Each end of a machine tending arm's floor track needs a closure that keeps chips out of the hollow beam, 400 a year in all. Measured from the middle of the beam's underside, the tube is 350 mm wide and 150 mm high with 8 mm walls and 16 mm corners, and bars 20 mm high lie on it from 127 mm outward on both sides, with M10 threads in their ends at ±140 and ±164 mm, 160 mm up. Square bars for the end stop, 50 mm wide, are screwed on over the closure from 127 to 177 mm out and 30 to 175 mm up; in a crash their lower ends press on it with 7.5 kN each, and a cable must leave between them along the beam's top.

This is a flat closure that is also clamped in a load path, so it must be stiff in compression and needs no strength in bending. I cut it by laser from 3.04 mm S235. The stop bars lie over the tube's 8 mm side walls, so 7.5 kN on a patch of 8 × 20 mm is 47 MPa, far below yield.

The outline is 354 mm wide, 2 mm past the tube on each side, with the tube's 16 mm radius at the bottom corners. Two ears rise to 175 mm, as high as the stop bars, so that these bear on one flat thickness. Between the ears the top edge drops to 150 mm, level with the beam, and leaves the cable's way open. Four 11 mm holes let the end stop's own M10 screws hold the cap, so it needs no fastening of its own.

The part in build123d (millimetres):

```python
"""Beam cap. z counts from the floor, 30 mm below the beam's underside; the beam ends at y = 0."""

import math
from collections import namedtuple
from build123d import *

X, Y, Z = Vector(1, 0, 0), Vector(0, 1, 0), Vector(0, 0, 1)
Thread = namedtuple("Thread", "pitch drill clear head key sink")  # ISO 261, ISO 273 and ISO 4762
METRIC = {3: Thread(0.5, 2.5, 3.4, 5.5, 2.5, 6.5), 4: Thread(0.7, 3.3, 4.5, 7, 3, 7.5), 5: Thread(0.8, 4.2, 5.5, 8.5, 4, 9.5),
    6: Thread(1, 5, 6.6, 10, 5, 11),
          8: Thread(1.25, 6.8, 9, 13, 6, 15), 10: Thread(1.5, 8.5, 11, 16, 8, 18), 12: Thread(1.75, 10.2, 13.5, 18, 10, 20),
          16: Thread(2, 14, 17.5, 24, 14, 28)}
Bolts = namedtuple("Bolts", "points way size length grip")  # points lie on the tapped face; way leads to the heads, which bear grip further on
Drilled = namedtuple("Drilled", "points way d depth size tap kind", defaults=(0, 0, "drill"))  # from points, against way; kind: drill, flat, ream or bore
Seat = namedtuple("Seat", "points way d height inner lead island", defaults=(0, 0, 0))  # a round pocket from its floor; inner is open already; lead: chamfer of a fit; island stays
Flat = namedtuple("Flat", "points way w h height walled", defaults=(False,))  # a milled face, by its middle; walled if the cutter must stay inside it
Slot = namedtuple("Slot", "points way w height")  # a keyway between two points on its floor


def on(point, way):
    """The plane through a point that faces one of the six ways."""
    return Plane(point, x_dir=Y if abs(way.X) > 0.5 else X, z_dir=way)


def at(point, way=Z):
    return on(point, way).location


def grid(xs, ys, zs):
    return [Vector(x, y, z) for x in xs for y in ys for z in zs]


def both(half, middle=0):
    return middle - half, middle + half


def oblong(w, h, r, u=0, v=0):
    return [(u + i * w / 2, v + j * h / 2, r) for i, j in ((-1, -1), (1, -1), (1, 1), (-1, 1))]


def mirrored(corners):
    """A symmetric outline from its right half."""
    return corners + [(-u, *rest) for u, *rest in corners[::-1]]


def cleared(bolts, top=None, bottom=0):
    top = bolts.grip if top is None else top
    return Drilled([p + bolts.way * top for p in bolts.points], bolts.way, METRIC[bolts.size].clear, top - bottom)


CUTTER_R = 8  # inside corners of milled faces
SHEET = 3.04
FOOT_Z = 30
BEAM_R = 16
BEAM_TOP = 180
RAIL_Z = 200
RAIL_X = 152
END_T = 25.4
STAND_OFF_BAR = 50
STAND_OFF = (both(STAND_OFF_BAR / 2, RAIL_X), (SHEET, SHEET + STAND_OFF_BAR), (60, RAIL_Z + 5))
BEAM_CAP = mirrored([(STAND_OFF[0][1], FOOT_Z, BEAM_R), (STAND_OFF[0][1], STAND_OFF[2][1], 2), (STAND_OFF[0][0], STAND_OFF[2][1], 2),
    (STAND_OFF[0][0], BEAM_TOP, 5)])
END_BOLTS = Bolts(grid([*both(12, -RAIL_X), *both(12, RAIL_X)], [0], [(BEAM_TOP + RAIL_Z) / 2]), Y, 10, 100, STAND_OFF[1][1] + END_T)


def polygon(corners):
    """A face from corners (u, v) or (u, v, radius)."""
    with BuildSketch() as sketch:
        with BuildLine():
            Polyline(*[c[:2] for c in corners], close=True)
        make_face()
        for corner in corners:
            if len(corner) > 2:
                fillet(sketch.vertices().sort_by_distance((*corner[:2], 0))[0], corner[2])
    return sketch.face()


def prism(plane, corners, height):
    return Solid.extrude(plane * polygon(corners), plane.z_dir * height)


def spun(profile):
    """A profile (radius, z) revolved about z."""
    return Solid.revolve(Plane.XZ * polygon(profile), 360, Axis.Z)


def cutter(cut):
    """What a feature takes away, at the origin."""
    if isinstance(cut, Flat):
        return prism(Plane.XY, oblong(cut.w, cut.h, CUTTER_R), cut.height + 1)
    if isinstance(cut, Slot):
        b = on(cut.points[0], cut.way).to_local_coords(cut.points[1])
        return Pos(b / 2) * prism(Plane((0, 0, 0), x_dir=b), oblong(b.length + cut.w, cut.w, cut.w / 2 - 0.01), cut.height + 1)
    r = cut.d / 2
    if isinstance(cut, Seat):
        core, top = max(min(cut.inner / 2 - 3, r - 2 * CUTTER_R), cut.island / 2), cut.height + 1
        mouth = [(r, cut.height - cut.lead), (r + cut.lead, cut.height), (r + cut.lead, top)] if cut.lead else [(r, top)]
        return spun([(core, 0), (r, 0), *mouth, (core, top)])
    point = r / math.tan(math.radians(59)) if cut.kind in ("drill", "ream") else 0
    wall = [(cut.size / 2, 0), (cut.size / 2, -cut.tap), (r, -cut.tap)] if cut.size else [(r, 0)]
    return spun([(0, 0), *wall, *([(r, -cut.depth)] if cut.depth > cut.tap else []), (0, -cut.depth - point)])


def machine(*cuts):
    """Takes milled faces, seats and holes out of the piece being built."""
    for cut in cuts:
        tool = cutter(cut)
        add([at(p, cut.way) * tool for p in cut.points[:1 if isinstance(cut, Slot) else None]], mode=Mode.SUBTRACT)


def plate(plane, outline, t, *cuts, windows=()):
    """Cut from sheet; an outline or window is a list of corners, or a diameter."""
    with BuildPart() as piece:
        with BuildSketch(plane):
            for shape, mode in ((outline, Mode.ADD), *((window, Mode.SUBTRACT) for window in windows)):
                if isinstance(shape, list):
                    add(polygon(shape), mode=mode)
                else:
                    Circle(shape / 2, mode=mode)
        extrude(amount=t, dir=plane.z_dir)
        machine(*cuts)
    return piece.part


result = plate(Plane.XZ.offset(-SHEET), BEAM_CAP, SHEET, cleared(END_BOLTS, SHEET))
```
